Where an overhead line enters our substation, a welded bracket holds its insulators off the wall. It hangs on two horizontal rails, one above the other, and both are this part. Two entries per building and 40 buildings make 160 a year.

Sizes are from the wall's middle and from each rail's bolt line:
- Wall posts behind a 1.5 mm cover strip have one M10 thread per rail at ±1,075. The next module's bolts follow at ±1,175.
- Two arms, 50 mm square, run straight out at ±725. Their undersides are 30 below the upper bolt line.
- Uprights, 40 mm square, stand at ±725, from 30 below the lower bolt line to 35 below the upper one.
- A bushing plate 1,000 wide stands on the upper rail, 28 above its bolt line.

The bolt lines are 940 apart. Three conductors pull with 300 N each in any direction, 1.1 m out; the bracket's weight adds about 0.7 kN m. Outdoors, -40 to +40 °C.

Each rail must lie flat on the wall and also offer a ledge for the bracket's tubes. Equal angle does both: the upright leg takes the bolts, and the lower leg carries the arms or the uprights' feet. It is S235, sawn, drilled, and painted after welding.

**Section 63 x 63 x 5.** With the conductors pulling down, the moment is 3 x 0.3 kN x 1.1 m + 0.7 kN m = 1.7 kN m. Over 940 mm it pulls the upper rail outward with 1.8 kN, or 0.9 kN at each arm. The arms sit 350 mm inside the bolts, so the rail bends with 0.315 kN m; over 5,100 mm³ that is 62 MPa. The vertical load and a pull straight out are not in this sum and need a test.

**Holes.** Two of 11 mm, 35 mm above the angle's heel. This leaves the ledge 30 mm below the bolt line and the top edge 28 above it, where the bushing plate stands.

**Length 2,200.** It ends 25 mm beyond each bolt, clear of the next module's bolt heads.

The part in FreeCAD (millimetres):

```python
"""Entry rail. The origin is at the angle's heel, at mid-length; the bolt line lies at z = 35, and -y points outdoors."""

import FreeCAD as App
import Part
from FreeCAD import Vector

MODULE = 2250
HALF_M = MODULE / 2
SIDES = (-1, 1)
CLEAR = {5: 5.5, 6: 6.6, 8: 9, 10: 11, 12: 13.5, 16: 17.5}  # clearance holes by screw size
POST = 100
STRIP_BOLT_Z = (2490, 3430)
ENTRY_ANGLE = 63
ENTRY_ANGLE_T = 5
ENTRY_RAIL_Z = [z - 35 for z in STRIP_BOLT_Z]


def extrude_x(points, x0, x1):
    """The sketch is drawn in (y, z)."""
    wire = Part.makePolygon([Vector(x0, y, z) for y, z in points + points[:1]])
    return Part.Face(wire).extrude(Vector(x1 - x0, 0, 0))


a, t = ENTRY_ANGLE, ENTRY_ANGLE_T
rail = extrude_x([(0, 0), (0, a), (-t, a), (-t, t), (-a, t), (-a, 0)], 25 - HALF_M, HALF_M - 25)
for s in SIDES:
    hole_at = Vector(s * (HALF_M - POST / 2), -t, STRIP_BOLT_Z[0] - ENTRY_RAIL_Z[0])
    rail = rail.cut(Part.makeCylinder(CLEAR[10] / 2, t, hole_at, Vector(0, 1, 0)))

result = rail
Part.show(result)
```
